The mounting rail on each hull of our survey boat starts with a square end, 16 mm wide and 14 high, standing on a flat ASA deck. Weed and slack line washing aft along the deck catch on it at deck level. I'd like a small piece in front that leads them up past the lower half of that end.

It sits on the deck against the rail's front face. The next thing forward is the bow guard, 102 mm ahead of the rail. Nothing bolts to it, and it carries only what the water brings. Four a year, in sun and fresh water.

Only the lower half of the rail's end needs covering, so the nose is 8 mm high against the rail's 14, and as wide as the rail at 16 mm. A 6 mm step remains above it, which the brief allows.

The front is a ramp that climbs from a 1 mm lip to full height over 8 mm, about 41 degrees. The lip is there because a feather edge would print badly and chip. Behind the ramp the top runs level for 34 mm. That makes the piece 42 mm long, so it has 16 × 42 mm of flat underside for glue and leaves 60 mm free to the bow guard.

It's a plain solid in PETG, printed on its seat. No face overhangs, so it needs no support.

The part in build123d (millimetres):

```python
"""Rail nose."""

from build123d import *

rail_w = 16
rail_nose_l, rail_nose_h = 42, 8


def prism(points, z0, z1, on=Plane.XY, mode=Mode.ADD):
    with BuildSketch(on.offset(z0)) as outline:
        with BuildLine():
            Polyline(*points, close=True)
        make_face()
    extrude(outline.sketch, z1 - z0, dir=on.z_dir, mode=mode)


with BuildPart() as nose:
    prism([(0, 0), (0, rail_nose_h), (rail_nose_h - rail_nose_l, rail_nose_h), (-rail_nose_l, 1), (-rail_nose_l, 0)], -rail_w / 2, rail_w / 2, Plane.XZ)

result = nose.part
```
